Cargo on our carrier is strapped to a low rail that runs round the deck. Design its rear part: both sides and the stern. 100 a year.

Datum: the deck's centre line at its stern edge.
- The deck is 1,400 mm wide, with 155 mm corner radii. The rail's centre line follows it 15 mm outside the edge.
- The front part of the rail meets yours on both sides, 2,110 mm forward of the datum. A steel cheek is welded over each joint.
- Welded posts carry it from below. On the sides they stand 640 mm apart; there are four more round the stern.
- Strap hooks take bars up to 30 mm thick, and webbing is also looped round the rail.
- A hand ratchet pulls with up to 3 kN, anywhere along the sides.
- Outdoors, wet, knocked by crates.

Hooks and looped webbing both want a round bar, so the rail is tube, 28 mm outside, which leaves the hooks 2 mm to spare.

A strap midway between two posts is the worst place. With the tube held at both posts, 3,000 N x 640 / 8 = 240 Nm. A wall of 2.5 mm has a section modulus of 1,174 mm3, so 204 MPa. Posts give way a little, which brings the true figure closer to yield. That calls for S355, and for a pull test.

The two bends have a centre-line radius of 170 mm, so the rail keeps its 15 mm from the deck round the corners. At six times the tube's diameter they bend without trouble.

Legs, bends and stern run add up to 5.5 m, which comes out of one 6 m length. There is no weld anywhere that a strap can pull, except at the posts and cheeks. The ends are cut square for the joints under the cheeks.

The model, in OpenSCAD:

```openscad
// Stern rail. x across, y forward, z up. The origin is on the deck's centre line, 1,310 mm forward of its stern edge, at the height of the tube's centre line.

$fn = 96;

DECK_X = 700;
DECK_STERN = -1310;
DECK_STERN_R = 155;
RAIL_D = 28;
RAIL_WALL = 2.5;
RAIL_OUT = 15;
RAIL_JOINT_Y = 800;
RAIL_X = DECK_X + RAIL_OUT;
STERN_RAIL = [DECK_STERN - RAIL_OUT, DECK_STERN_R + RAIL_OUT];
BEND_STEPS = 48;

function ring(r, n) = [for (i = [0 : n - 1]) r * [cos(360 * i / n), sin(360 * i / n)]];

// each station is [x, y, angle]: the section stands at the radius from x, y, in the direction of the angle
module bent_tube(d, wall, radius, stations) {
    n = $fn;
    last = len(stations) - 1;
    section = concat(ring(d / 2, n), ring(d / 2 - wall, n));

    points = [
        for (s = stations, p = section)
            [s[0] + (radius + p[0]) * cos(s[2]), s[1] + (radius + p[0]) * sin(s[2]), p[1]]
    ];

    function outer(s, i) = s * 2 * n + i % n;
    function inner(s, i) = outer(s, i) + n;

    faces = concat(
        [for (s = [0 : last - 1], i = [0 : n - 1])
            [outer(s, i), outer(s, i + 1), outer(s + 1, i + 1), outer(s + 1, i)]],
        [for (s = [0 : last - 1], i = [0 : n - 1])
            [inner(s, i), inner(s + 1, i), inner(s + 1, i + 1), inner(s, i + 1)]],
        [for (i = [0 : n - 1])
            [outer(0, i), inner(0, i), inner(0, i + 1), outer(0, i + 1)]],
        [for (i = [0 : n - 1])
            [outer(last, i), outer(last, i + 1), inner(last, i + 1), inner(last, i)]]
    );

    polyhedron(points = points, faces = faces, convexity = 6);
}

module rail_half(y, radius) {
    bend_x = RAIL_X - radius;
    bend_y = y + radius;

    bent_tube(RAIL_D, RAIL_WALL, radius, concat(
        [[-bend_x, RAIL_JOINT_Y, 180]],
        [for (k = [0 : BEND_STEPS]) [-bend_x, bend_y, 180 + 90 * k / BEND_STEPS]],
        [for (k = [0 : BEND_STEPS]) [bend_x, bend_y, 270 + 90 * k / BEND_STEPS]],
        [[bend_x, RAIL_JOINT_Y, 360]]
    ));
}

rail_half(STERN_RAIL[0], STERN_RAIL[1]);
```
